This dial on a repeating pipette sets one of five doses, turned by the thumb in 30° clicks, anticlockwise for more, and shows the setting in a 4 mm window at the rear, 11 mm from the axis. With heights down from the roof above it and angles anticlockwise from that window, at the lowest setting, it turns on a 15 mm tube; a 3 mm ball at −30° and 14.8 mm radius pushes up with 1.9 to 2.7 N from a boss 24° wide, 7.3 mm down, whose flanks limit the turn; and a sleeve of 9.4 to 10.5 mm radius, 7.7 mm down, takes up to 125 N·mm through slots 4.2 mm deep, 30.8° wide at −90° and 20.8° wide at 60°. Its room is a cone of 14.3 mm radius at the roof and 17.5 mm, 6.4 mm below; 20,000 a year, wiped with isopropanol.

Each of the five settings needs a firm rest, so the lower face has five notches at the ball's radius, 2.8 mm wide with 45° flanks. The ball touches both flanks and stays 0.2 mm off the floor, which leaves no play. Leaving a notch takes 1.9 × 14.8 = 28 N·mm at first, before friction.

Two lugs under the rim meet the boss's flanks and end the 120° turn. One to five grooves on top show the setting. The two keys are 30° and 20° wide, so dial and sleeve fit together only one way.

ABS is strong enough for these loads, and injection moulding forms notches, keys and marks in one shot. Silicone grease goes on the notches and running faces. A solid cone 7 mm high would sink, so a groove from below leaves a hub and top of 1.6 mm. The rim stays thicker because it carries the notches. Forty-eight flutes give the thumb its grip.

CAD program (CadQuery, mm):

```python
"""Dial, at the lowest setting. Its origin lies on the axis, level with the rim's underside, 7 mm below the roof; z points up.

Directions count anticlockwise from +x. The window lies at +y, so they are 90 degrees more than the brief's angles.
DECK and DIAL_Z are heights above the pipette's foot, and ROOF is the roof's height above DECK.
"""

import cadquery as cq

PLAY = 0.15  # a side, between mouldings that run or slip together
SETTINGS, CLICK = 5, 30  # degrees a click
DIAL_TURN = CLICK * (SETTINGS - 1)
DECK = 167.6
ROOF = 8.4
DOME_LEAN = 0.5
TUBE_D = 15
DIAL_Z, DIAL_R, DIAL_LAND, DIAL_RIBS = 169, 17.2, 0.6, 48
TICK_R = 11
DIAL_H = DECK + ROOF - DIAL_Z
DETENT_R = 14.8
DETENT_ARC = 24
DETENT_WAY = 60
NOTCH_W, NOTCH_DEPTH = 2.8, 1  # silicone grease on the ball and the dial's running faces
KEYS, KEY_H = [(0, 30), (150, 20)], 4  # direction and width; they fit one way


def sector(r0, r1, z0, z1, direction, width):
    """A piece of a ring about Z, centred on a direction."""
    section = cq.Workplane("XZ").polyline([(r0, z0), (r1, z0), (r1, z1), (r0, z1)]).close()
    return section.revolve(width, (0, 0), (0, 1)).rotate((0, 0, 0), (0, 0, 1), direction - width / 2)


web, hub = DIAL_H - 1.6, (9.3, 10.9)
dial = (
    cq.Workplane("XZ")
    .polyline([
        (TUBE_D / 2 + PLAY, DIAL_H), (TUBE_D / 2 + PLAY, web), (hub[0] - 0.1, web), (hub[0], 0), (hub[1], 0), (hub[1] + 0.1, web),
        (12.6, web), (13.6, 0), (DIAL_R, 0), (DIAL_R, DIAL_LAND), (DIAL_R - (DIAL_H - DIAL_LAND) * DOME_LEAN, DIAL_H),
    ])
    .close()
    .revolve(360, (0, 0), (0, 1))
)
flute = cq.Solid.makeCylinder(
    0.6, 10, cq.Vector(DIAL_R + 0.25 + (DIAL_LAND + 1) * DOME_LEAN, 0, -1), cq.Vector(-DOME_LEAN, 0, 1)
)
flutes = cq.Workplane("XY").polarArray(0, 180 / DIAL_RIBS, 360, DIAL_RIBS).eachpoint(lambda loc: flute.moved(loc))
dial = dial.cut(flutes)

# A detent notch and one to five ticks for each setting; keys and end lugs
notch = (
    cq.Workplane("YZ", origin=(DETENT_R - 2, 0, 0))
    .polyline([
        (-NOTCH_W / 2, 0), (NOTCH_W / 2, 0),
        (NOTCH_W / 2 - NOTCH_DEPTH, NOTCH_DEPTH), (-NOTCH_W / 2 + NOTCH_DEPTH, NOTCH_DEPTH),  # 45 degree flanks
    ])
    .close()
    .extrude(3.5)
)
for i in range(SETTINGS):
    ticks = (
        cq.Workplane("XY", origin=(0, TICK_R, DIAL_H))
        .rarray(0.7, 1, i + 1, 1)
        .rect(0.35, 2.4)
        .extrude(-0.3)
    )
    dial = dial.cut(notch.rotate((0, 0, 0), (0, 0, 1), DETENT_WAY - i * CLICK))
    dial = dial.cut(ticks.rotate((0, 0, 0), (0, 0, 1), -i * CLICK))
for direction, width in KEYS:
    dial = dial.union(sector(*hub, -KEY_H, 0, direction, width))
for direction in (DETENT_WAY + DETENT_ARC / 2 + 5, DETENT_WAY - DIAL_TURN - DETENT_ARC / 2 - 5):
    dial = dial.union(sector(DETENT_R - 1, DETENT_R + 1.5, -1.7, 0, direction, 10))

result = dial
```
